- Job: closes the electronics bay in front of a spraying drone's tank. Datum: frame centre, at the cover's lower edge; x forward, y left, z up.
- Edge: sits on a foam seal along (152, ±198), (255, ±187) and (285, ±117).
- Screws: 3.5 x 13 mm self-tapping, coming up through tray pillars that end at (172, ±146, 35) and (246, ±100, 27), and reaching 10.5 mm beyond these ends.
- Behind: the tank's face at x = 148, rising to z = 70.
- Inside: boards and cables up to z = 25; a flat stick-on antenna, 80 x 10 mm, on the front wall. The cover must let 2.4 GHz through.
- The bay must breathe as it warms and cools, through two stick-on membranes, 27 x 7 mm.
- Sun, pesticide mist, evening rinse.
- Needed: 3,000 a year.

Radio rules out metal and carbon, and sun rules out plain ABS. The cover is moulded in ASA, 2.5 mm thick.

It is a faceted shell. The roof starts 67 mm high, just under the top of the tank's face behind it, and falls to about 33 mm at the front, so water runs off. The walls lean inward by 2 to 8°, which also frees them from the mould. Edges are rounded to 6 mm.

Four posts, about 7.4 mm across, hang from the roof to meet the tray's pillars. Their 3 mm pilot holes are blind, so the outside has no screw holes to leak. The rear two holes run 1 mm into the roof, to 11.4 mm: the screws reach 10.5 mm, and their tips would strike the roof if the holes ended at its inner face, 10.4 mm up. These holes end parallel to the roof, which leaves 1.6 mm over them; a flat end would leave only 0.9 mm on the low side.

Each side wall has a slot of about 22 x 4 mm, 7 mm above the edge. A membrane glued over it from inside passes air and stops water. The slots run across the mould's opening direction, so each needs a side core.

The model, in FreeCAD:

```python
"""Nose cover. Its lower edge, the brief's z = 0, lies at z = 389 here; x and y are the brief's."""

import math
import FreeCAD as App
import Part
from FreeCAD import Vector

DRAFT = 1  # degrees, on the vent slots; the posts and their holes have half
WALL = 2.5  # moulded shells
TAPPING_PILOT = 2.8
NOSE_RIM, NOSE_EDGE = 389, 6
NOSE_PLAN = ((152, 198), (255, 187), (285, 117))
NOSE_TOP = (((157, 0, 456), (280, 0, 422), (157, 116, 456)),  # roof
            ((157, 116, 456), (280, 118, 422), (152, 190, 421)))  # shoulder
NOSE_LEAN = (2, 4, 8, 6)  # rear, side, cheek, front
NOSE_SLOT = (212, 22, 4, 7)  # place, length, height, above the rim
NOSE_POSTS = ((172, 146, 424), (246, 100, 416))
PILOT_ROOF = (1.6, WALL)  # what stays over the rear and the front posts' holes; the rear screws' tips need the room


def tan(degrees):
    return math.tan(math.radians(degrees))


def post(d, z0, z1, at=(0, 0), draft=DRAFT):
    """A round boss or core pin, d across at z0, that narrows toward z1."""
    narrow = d / 2 - abs(z1 - z0) * tan(draft)
    low, high = (d / 2, narrow) if z1 > z0 else (narrow, d / 2)
    return Part.makeCone(low, high, abs(z1 - z0), Vector(*at, min(z0, z1)))


def facet(a, b, c):
    """A plane through three points, as its origin and normal."""
    a, b, c = Vector(*a), Vector(*b), Vector(*c)
    return a, (b - a).cross(c - a).normalize()


def walls(plan, z, leans):
    """The facets that stand on a plan's rear, left and front edges and lean inward."""
    points = [(plan[0][0], 0), *plan, (plan[-1][0], 0)]
    planes = []
    for a, b, lean in zip(points, points[1:], leans):
        way = Vector(a[1] - b[1], b[0] - a[0], 0).normalize()
        planes.append((Vector(*a, z), (way + Vector(0, 0, tan(lean))).normalize()))
    return planes


def faceted(planes, radius):
    """A block cut to the facets and their mirror images, all moved inward by radius."""
    block = Part.makeBox(300, 500, 200, Vector(80, -250, 320))
    waste = Part.makeBox(2000, 2000, 1000, Vector(-1000, -1000, 0))
    for origin, normal in planes:
        for side in (1, -1) if abs(normal.y) > 1e-6 else (1,):
            p = Vector(origin.x, side * origin.y, origin.z)
            n = Vector(normal.x, side * normal.y, normal.z)
            place = App.Placement(p - n * radius, App.Rotation(Vector(0, 0, 1), n))
            block = block.cut(waste.transformed(place.toMatrix()))
    return block.Solids[0]


def slot_outline(x, y, z, length, height, radius):
    """A rectangle with round corners, centred on a point and square to y."""
    arcs = []
    for i, (u, w) in enumerate(((1, 1), (-1, 1), (-1, -1), (1, -1))):
        cx = x + u * (length / 2 - radius)
        cz = z + w * (height / 2 - radius)
        angles = [math.radians(90 * i + turn) for turn in (0, 45, 90)]
        arcs.append([Vector(cx + radius * math.cos(t), y, cz + radius * math.sin(t)) for t in angles])
    edges = []
    for arc, following in zip(arcs, arcs[1:] + arcs[:1]):
        edges.append(Part.Arc(*arc).toShape())
        edges.append(Part.LineSegment(arc[2], following[0]).toShape())
    return Part.Wire(edges)


def side_slot(size, rim, side):
    """The room of a side core that makes a vent slot."""
    x, length, height, above = size
    depth = 30
    inset = depth * tan(DRAFT)
    outer = slot_outline(x, side * 215, rim + above, length + 0.8, height + 0.8, 1.5)
    inner = slot_outline(x, side * (215 - depth), rim + above,
                         length + 0.8 - 2 * inset, height + 0.8 - 2 * inset, 1.5 - inset)
    return Part.makeLoft([outer, inner], True, True)


core = faceted([*(facet(*f) for f in NOSE_TOP), *walls(NOSE_PLAN, NOSE_RIM, NOSE_LEAN),
                (Vector(0, 0, NOSE_RIM - 12), Vector(0, 0, -1))], NOSE_EDGE)


def nose_form(inset):
    """The nose with all edges rounded; inset gives the room inside a wall."""
    return core.makeOffsetShape(NOSE_EDGE - inset, 1e-4, join=0)


shell = nose_form(0).cut(nose_form(WALL))

middle = nose_form(WALL / 2)
bosses = []
for x, y, z in NOSE_POSTS:
    for side in (1, -1):
        bosses.append(post(8, z + 40, z, (x, side * y), DRAFT / 2).common(middle))
shell = shell.multiFuse(bosses).removeSplitter()

for (x, y, z), roof in zip(NOSE_POSTS, PILOT_ROOF):
    room = nose_form(roof)
    for side in (1, -1):
        hole = post(TAPPING_PILOT + 0.15, z, z + 40, (x, side * y), DRAFT / 2)
        shell = shell.cut(hole.common(room))

shell = shell.cut(Part.makeBox(300, 500, 100, Vector(80, -250, NOSE_RIM - 100)))
for side in (1, -1):
    shell = shell.cut(side_slot(NOSE_SLOT, NOSE_RIM, side))

result = shell.removeSplitter()
Part.show(result)
```
